The left leg of a 1.8 kg walking robot hangs from this piece and rolls sideways in it. The datum is where the hip's roll and pitch axes cross.

The pelvis is flat, 25 up, with 2.7 mm holes at 2.75 outward and 6 forward, 4 inward and 7 back, and 10 outward and 7 back. At the rear, a roll horn's flat front face stands 21 back; two M3 screws come forward through it 15 up, 4.25 either side, and a 7 mm screw head stands 2.4 forward of it on the axis. At the front, a flanged bearing, 8 mm across with a 9.2 flange, must seat with the flange's inner face 20.9 forward. The hip block ends 17.5 forward. Between front and rear the thigh's fork swings 100° forward and rolls 45° outward, 10° inward, each range taken with the other axis at zero; it is 48.2 over its screw heads, whose tops reach 8 from the pitch axis. The block is lifted in with its horn and screw already fitted. The other hip is 53 inward. Roll stall is 1.7 N m. Make 1,000 a year.

How thick the base may be follows from the 45° roll. With the thigh 60° forward, its fork's screw heads, 24.1 out and 7.1 up, then rise to about (24.1 + 7.1) x 0.707 = 22.1. With 2 mm sheet the base's inner face is at 23, so at most 0.9 remains.

The two swings can't be had in full together. With the thigh level, its fork's outer leg, 20 out and 9.25 up, meets the flare of my front leg at about 26° of outward roll; with the thigh 100° forward, at about 17°. So past 60° forward the controller must hold the outward roll to 10°.

I fold it from laser-cut 5052-H32, a U with one leg in front and one behind. The rear leg takes the torque. Bent in its own plane, its roughly 20 mm width at the two nut holes sees about 15 MPa at stall. It ends in an open 7.5 mm notch, so the block goes in past the centre screw's head. Clinch nuts take the M3 screws from behind. The front leg has a round end and a reamed seat for the bearing.

Toward the other hip the fork is only 9.25 wide. Outward it flares to 17.5, which gives the pelvis screw at 10 enough metal, and a 20 mm radius blends flare into leg.

CAD program (CadQuery, mm):

```python
"""Left hip fork. The result stands upside down on the crossing of the axes: up is -z, outward -x and forward -y."""

import math
import cadquery as cq

HIP_REACH = 25
T = 1.5
T_HEAVY = 2
NUT_HOLE = 4.2
HORN_D = 18.5
HORN_PCD = 13
NOTCH_D = 7.5
LEAD_IN = 0.3
ROLL_SCREW = (4.25, -15)
FORK_W = HORN_D
EAR = 2.75
CRADLE_Y = -14.5
BEARING_D = 8
BEARING_W = 3
BEARING_LIP = 0.6
BEARING_SEAT = BEARING_D - 0.01  # N7; the flange and the pivot screw keep the bearing in
POST_L = 3  # a clinch standoff in the cradle takes the pivot's shoulder screw
PIVOT_FLOAT = 1
PIVOT_DEPTH = POST_L - T + PIVOT_FLOAT + BEARING_W - BEARING_LIP  # from the cradle to the outside of the leg that holds the bearing
FRONT_LEG_Y, REAR_LEG_Y = CRADLE_Y - T - PIVOT_DEPTH, 21
HIP_FLARE, HIP_HOLES = 17.5, [(2.75, -6), (-4, 7), (10, 7)]

root, side = 2 * T_HEAVY - HIP_REACH, FORK_W / 2
front, rear = FRONT_LEG_Y + 2 * T_HEAVY, REAR_LEG_Y - 2 * T_HEAVY
notch, ear = NOTCH_D / 2, HORN_PCD / 2
waist = (11.5, -14.5)
flare = [(-side, root), (HIP_FLARE, root), waist, (side, -9.5)]


def leg_sides(y):
    """The open outline of a leg, from one side of its end round the root to the other."""
    leg = cq.Workplane("XZ", origin=(0, y, 0)).moveTo(-side, 0)
    for corner in [*flare, (side, 0)]:
        leg = leg.lineTo(*corner)
    return leg


def blended(leg, radius):
    corner = cq.selectors.NearestToPointSelector((waist[0], leg.val().Center().y, waist[1]))
    return leg.edges("|Y").edges(corner).fillet(radius)


# the base with its two bends, seen from the side
inner = T_HEAVY * math.sqrt(0.5)
outer = 2 * inner
base = (
    cq.Workplane("YZ", origin=(-side, 0, 0))
    .moveTo(front, -HIP_REACH)
    .lineTo(rear, -HIP_REACH)
    .threePointArc((rear + outer, root - outer), (REAR_LEG_Y, root))
    .lineTo(REAR_LEG_Y - T_HEAVY, root)
    .threePointArc((rear + inner, root - inner), (rear, root - T_HEAVY))
    .lineTo(front, root - T_HEAVY)
    .threePointArc((front - inner, root - inner), (FRONT_LEG_Y + T_HEAVY, root))
    .lineTo(FRONT_LEG_Y, root)
    .threePointArc((front - outer, root - outer), (front, -HIP_REACH))
    .close()
    .extrude(side + HIP_FLARE)
)
base = base.cut(
    cq.Workplane("XY", origin=(0, 0, -HIP_REACH))
    .pushPoints(HIP_HOLES)
    .circle(NUT_HOLE / 2)
    .extrude(T_HEAVY)
)

# bearing seat in front: reamed, with a lead-in on the outer face
front_leg = (
    leg_sides(FRONT_LEG_Y + T_HEAVY)
    .threePointArc((0, side), (-side, 0))
    .close()
    .extrude(T_HEAVY)
)
front_leg = (
    blended(front_leg, 20)
    .faces("<Y")
    .workplane(origin=(0, 0, 0))
    .cskHole(BEARING_SEAT, BEARING_D + 2 * LEAD_IN, 90, depth=T_HEAVY)
)

# roll horn behind: two ears and the notch that passes the horn's centre screw
rear_leg = (
    leg_sides(REAR_LEG_Y)
    .threePointArc((ear, EAR), (notch, 0))
    .threePointArc((0, -notch), (-notch, 0))
    .threePointArc((-ear, EAR), (-side, 0))
    .close()
    .extrude(T_HEAVY)
)
rear_leg = (
    blended(rear_leg, 20)
    .faces("<Y")
    .workplane(origin=(0, 0, 0))
    .pushPoints([(s * ROLL_SCREW[0], ROLL_SCREW[1]) for s in (-1, 1)])
    .hole(NUT_HOLE)
)

right_hip_fork = base.union(front_leg).union(rear_leg)

result = right_hip_fork.mirror("YZ")
```
